This piece holds an encoder's circuit board behind a motor brake, with the sensor within 0.25 mm of the shaft's axis. Datum: the brake's rear face; mm, rearward.
- The brake offers a 25 H7 bore and three M3 threads on an 18 radius, at 30, 150 and 270 degrees, for M3 x 8 screws.
- Its own screw heads, 7 across and 4 high, stand on a 30.5 radius at 90, 210 and 330 degrees.
- The board, 62 in diameter, lies at 20. It has 3.2 holes on a 26.5 radius at 30, 150 and 270 degrees for M3 x 6 screws, and 2.1 holes at 0 and 180 degrees on the same radius for locating pins, 2 x 8.
- A magnet holder, 17 in diameter, turns on the axis from 4 to 17.3, and is fitted first.
- Everything is mounted from behind. Up to about 110 C; 1,000 a year.

What counts is the chain from axis to sensor, so I keep it short. A pilot of 24.96 mm stands in the brake's bore, 0.02 mm free to each side, and two pins pressed into the rim place the board within 0.05. Most of the 0.25 mm is left for the sensor's soldering and the brake's own fit.

The body is a cup turned from 6061. Its 3 mm foot has a 20 mm hole, so it slides over the magnet holder. Above the foot it opens to 46 mm, which lets a key reach the three foot screws before the board goes on.

Outside, the lower part is 53 mm, 0.5 mm clear of the brake's screw heads. From 11 mm up, well above those heads, it widens to 62 for the board. That rim is 8 mm wide and 9 mm high, enough for the M3 threads and the 6.5 mm deep pin holes. These are milled while the part is held by its pilot, so that they run true to it.

The part in build123d (millimetres):

```python
"""Encoder carrier. Its pilot stands in the brake's bore, and two pins in its rim put the sensor on the axis."""

import math
from build123d import *

FRAME = 95
SLIP = 0.04
EDGE = 0.5
PITCH = {2.5: 0.45, 3: 0.5, 4: 0.7, 5: 0.8, 6: 1, 8: 1.25, 16: 1.5}
TAP_DRILL = {2.5: 2.05, 3: 2.5, 4: 3.3, 5: 4.2, 6: 5, 8: 6.8, 16: 14.5}
CLEARANCE = {2.5: 2.7, 3: 3.4, 4: 4.5, 5: 5.5, 6: 6.6}
BOARD_PIN = (2, 8)
BRAKE_BORE = 25
ENCODER_ANGLES = (30, 150, 270)
BOARD_PIN_ANGLES = (0, 180)
ENCODER_CARRIER_H, ENCODER_CARRIER_D, ENCODER_ROOM_D, ENCODER_PASSAGE_D, ENCODER_FOOT, ENCODER_RIM, ENCODER_PILOT_L = 20, 53, 46, 20, 3, 9, 2.5
CARRIER_SCREW, CARRIER_SCREW_R, BOARD_SCREW, ENCODER_SCREW_R, BOARD_PIN_IN = (3, 8), 18, (3, 6), 26.5, 5.5
BOARD_T = 1.6
ENCODER_BOARD_D = 62
DOWNWARD = (Align.CENTER, Align.CENTER, Align.MAX)


def polar(r, angle):
    return r * math.cos(math.radians(angle)), r * math.sin(math.radians(angle))


def contour(*corners, bore=False):
    """A turned contour from front to rear, as (diameter, z). A corner's third size is its chamfer."""
    beyond = 2 * FRAME if bore else 0
    path = [(beyond, corners[0][1]), *corners, (beyond, corners[-1][1])]
    points = []
    for before, corner, after in zip(path, path[1:], path[2:]):
        d, z = corner[:2]
        if len(corner) == 2:
            points.append((d, z))
            continue
        for other in (before, after):
            way = Vector((other[0] - d) / 2, other[1] - z).normalized() * corner[2]
            points.append((d + 2 * way.X, z + way.Y))
    return points


def half_section(outside, inside=None):
    inside = inside or [(0, outside[0][1]), (0, outside[-1][1])]
    with BuildSketch(Plane.XZ) as section:
        Polygon(*[(d / 2, z) for d, z in inside[:1] + outside + inside[:0:-1]], align=None)
    return section.sketch


def drilled_depth(thread, depth):
    return depth + 1.6 * PITCH[thread]


def tapped(thread, depth):
    """A blind tapped hole that goes down from z = 0."""
    with BuildPart() as hole:
        Cylinder(thread / 2, depth, align=DOWNWARD)
        Cylinder(TAP_DRILL[thread] / 2, drilled_depth(thread, depth), align=DOWNWARD)
    return hole.part


def thread_depth(screw, grip):
    """How deep to tap for a screw that first passes through grip."""
    return screw[1] - grip + 1.6 * PITCH[screw[0]]


CARRIER_HOLES = [polar(CARRIER_SCREW_R, angle) for angle in ENCODER_ANGLES]
ENCODER_SCREWS, BOARD_PINS = [polar(ENCODER_SCREW_R, angle) for angle in ENCODER_ANGLES], [polar(ENCODER_SCREW_R, angle) for angle in BOARD_PIN_ANGLES]
BOARD_THREAD_DEPTH = thread_depth(BOARD_SCREW, BOARD_T)
BOARD_PIN_DEPTH = BOARD_PIN_IN + 1
ENCODER_CARRIER_OUTSIDE = contour((BRAKE_BORE - SLIP, -ENCODER_PILOT_L, EDGE), (BRAKE_BORE - SLIP, 0), (ENCODER_CARRIER_D, 0, EDGE), (ENCODER_CARRIER_D, ENCODER_CARRIER_H - ENCODER_RIM),
                                  (ENCODER_BOARD_D, ENCODER_CARRIER_H - ENCODER_RIM, EDGE), (ENCODER_BOARD_D, ENCODER_CARRIER_H, EDGE))
ENCODER_CARRIER_INSIDE = contour((ENCODER_PASSAGE_D, -ENCODER_PILOT_L, 0.3), (ENCODER_PASSAGE_D, ENCODER_FOOT), (ENCODER_ROOM_D, ENCODER_FOOT), (ENCODER_ROOM_D, ENCODER_CARRIER_H, EDGE), bore=True)

with BuildPart() as carrier:
    revolve(half_section(ENCODER_CARRIER_OUTSIDE, ENCODER_CARRIER_INSIDE))
    with Locations(*[(x, y, ENCODER_FOOT) for x, y in CARRIER_HOLES]):
        Hole(CLEARANCE[CARRIER_SCREW[0]] / 2, ENCODER_FOOT)
    with Locations(*[(x, y, ENCODER_CARRIER_H) for x, y in ENCODER_SCREWS]):
        add(tapped(BOARD_SCREW[0], BOARD_THREAD_DEPTH), mode=Mode.SUBTRACT)
    with Locations(*[(x, y, ENCODER_CARRIER_H) for x, y in BOARD_PINS]):
        Hole(BOARD_PIN[0] / 2, BOARD_PIN_DEPTH)

result = carrier.part
```
